- Rear half of the dust cover round a welding wire spool. It stays on the cart while the front half comes off to change the spool.
- Datum: the front face of the fixed spindle's collar; distances run outward along the axis, mm.
- Collar: 70 across, with three M5 threads on a 54 circle; a 36 neck goes on through the cover.
- Spool hub: its rear face turns at 8, with a screw head at radius 44.5 that reaches back to 5.3.
- Spool: 300 across, rear face at 14. While welding, the spool and the hub's screw are live with the wire, so this cover must not conduct.
- Front half: about 0.6 kg; its flat rim, 358 outside and 2.6 thick, meets this part at 14. Three spring clips grip both rims, 5.5 thick together.
- Behind: the edges of a steel bracket end at -5.
- Grinding dust, stray sparks, knocks. 120 a year.

This is a wide, shallow dish with light loads, so it is vacuum formed from ABS sheet and then trimmed and drilled. A mould for injection would be large for 120 parts a year. ABS also insulates, which the live spool calls for.

The dish is 14 mm deep, which puts its rim level with the spool's rear face. Once the front half is off, the whole spool stands free.

The rim is 2.9 mm thick, because the clips need 5.5 with the front half's 2.6. The flat keeps the same 2.9 mm, and the drawn wall thins to about 2.3. That wall leans in by 3 mm over its height, so the part leaves its tool easily.

Inside, the flat's face lies at 2.9, and the turning screw head passes it with 2.4 mm to spare. A 37 mm hole clears the neck, and three 5.5 mm holes take the M5 screws.

The part in build123d (millimetres):

```python
"""Spool hood back. z = 0 is the rim's front face, and z runs back toward the cart: the flat's rear face, at z = 14, lies on the collar."""

import math
from collections import namedtuple
from functools import cache
from build123d import *

COLLAR_L = 46
COLLAR_PCD = 52
HOOD_D, HOOD_RIM, HOOD_BACK, HOOD_DEEP = 338, 358, 14, 156
HOOD_T, HOOD_WALL = (2.9, 2.6), (2.3, 2.6)  # flats and drawn walls of the back and the front shell
PITCH = {3: 0.5, 4: 0.7, 5: 0.8, 6: 1, 8: 1.25, 10: 1.5, 12: 1.75, 16: 1.5, 20: 1.5, 24: 1.5, 50: 1.5}
CLEAR = {3: 3.4, 4: 4.5, 5: 5.5, 6: 6.6, 8: 9, 10: 11, 12: 13.5}
POINT = math.tan(math.radians(31))  # a 118 degree drill point
Holes = namedtuple("Holes", "at points d depth kind through bore sink", defaults=["drill", True, None, None])


def polar(radius, angle):
    return radius * math.cos(math.radians(angle)), radius * math.sin(math.radians(angle))


def circle(pcd, count, start=None):
    """Points on a bolt circle; the first lies half a step off x unless told."""
    return [polar(pcd / 2, (180 / count if start is None else start) + 360 * k / count) for k in range(count)]


def above(z):
    return Pos(0, 0, z)


def radial(radius, z, angle=0):
    """A place on a cylinder, with z pointing outward."""
    return Rot(0, 0, angle) * Pos(radius, 0, z) * Rot(0, 90, 0)


def tap_drill(d):
    return round(d - PITCH[d] + 0.001, 1)


def drilled_depth(h):
    """How far the drill goes at full diameter."""
    return h.depth + (0 if h.through else {"drill": 0, "tap": 2 * PITCH.get(h.d, 0), "ream": 1}[h.kind])


def chamfered(points):
    """A closed outline in which (a, b, c) is the corner (a, b) with a chamfer c."""
    out = []
    for k, p in enumerate(points):
        here = Vector(p[0], p[1])
        if len(p) == 2:
            out.append((p[0], p[1]))
            continue
        for q in (points[k - 1], points[(k + 1) % len(points)]):
            v = here + (Vector(q[0], q[1]) - here).normalized() * p[2]
            out.append((v.X, v.Y))
    return out


def half_section(profile):
    """The sketch to revolve about z, from (diameter, z) corners."""
    return Plane.XZ * Face(Wire.make_polygon(chamfered([(p[0] / 2, *p[1:]) for p in profile])))


def turned(profile):
    return Solid.revolve(half_section(profile), 360, Axis.Z)


def hole_tool(h):
    core = {"drill": h.d, "tap": h.d if h.kind != "tap" else tap_drill(h.d), "ream": h.d - 0.2}[h.kind]
    mouth = [(h.d, 0)]
    if h.bore:
        mouth = [(h.bore[0], 0), (h.bore[0], -h.bore[1]), (h.d, -h.bore[1])]
    if h.sink:
        mouth = [(h.sink, 0), (h.d, (h.d - h.sink) / 2)]
    deep = drilled_depth(h)
    floor = [(0, -deep)] if h.through else [(core, -h.depth), (core, -deep)] * (deep > h.depth) + [(0, -deep - core / 2 * POINT)]
    return turned([(0, 2), (mouth[0][0], 2), *mouth, (h.d, -h.depth), *floor])


def drill(*sets):
    """Cuts sets of holes in the part that is being built."""
    add([hole_tool(h).moved(h.at * Pos(*p)) for h in sets for p in h.points], mode=Mode.SUBTRACT)


def outline(points):
    """A flat face; (a, b, r) is a corner with the radius r."""
    face = Face(Wire.make_polygon([p[:2] for p in points]))
    for p in points:
        if len(p) == 3:
            face = face.fillet_2d(p[2], [face.vertices().sort_by_distance(p[:2])[0]])
    return face if face.normal_at().Z > 0 else -face


HOOD_BOLTS, HOOD_PART = circle(COLLAR_PCD + 2, 3, 30), COLLAR_L + HOOD_BACK
EXIT_D = 40
EXIT_R = 164
EXIT_TURN = 52
EXIT_Z = 125
EXIT_AT = radial(EXIT_R, EXIT_Z, EXIT_TURN) * Rot(0, -3.3, 0)  # square to the shell's wall


@cache
def hood_form(front, outside):
    """The outside of a shell, or its inside, which is its tool; z = 0 is the face of its rim."""
    deep, top_d = (HOOD_DEEP, HOOD_D - 16) if front else (HOOD_BACK, HOOD_D - 6)
    less, skin_t = (0, HOOD_T[front]) if outside else (HOOD_WALL[front], 0)
    rim_r, wall_r, top_r, top = HOOD_RIM / 2, HOOD_D / 2 - less, top_d / 2 - less, deep - HOOD_T[front] + skin_t
    crown = [(top_r, top - 16 + less / 2, 9 - less), (top_r - 18 + less / 2, top, 9 - less)] if front else [(top_r, top, 6 - less)]
    with BuildPart() as part:
        revolve(Plane.XZ * outline([(0, -4), (rim_r, -4), (rim_r, skin_t), (wall_r, skin_t, 2 + less), *crown, (0, top)]), Axis.Z)
        for angle in (122, 194) * front:  # finger scoops
            add(Solid.make_sphere(130 + less).moved(Pos(*polar(168, angle), deep + 94) * Rot(0, 0, angle)), mode=Mode.SUBTRACT)
        if front:
            fillet([edge for face in part.faces().filter_by(GeomType.SPHERE) for edge in face.outer_wire().edges()], 6 - less)
    return part.part


def hood_holes(front):
    if front:
        return [Holes(above(-HOOD_PART) * EXIT_AT * above(2), [(0, 0)], EXIT_D, 8)]
    return [Holes(above(HOOD_BACK), [(x, -y) for x, y in HOOD_BOLTS], CLEAR[5], 4), Holes(above(HOOD_BACK), [(0, 0)], 37, 4)]


@cache
def make_spool_hood(front):
    with BuildPart() as part:
        add(hood_form(front, True))
        add(hood_form(front, False), mode=Mode.SUBTRACT)
        drill(*hood_holes(front))
    return part.part


result = make_spool_hood(False)
```
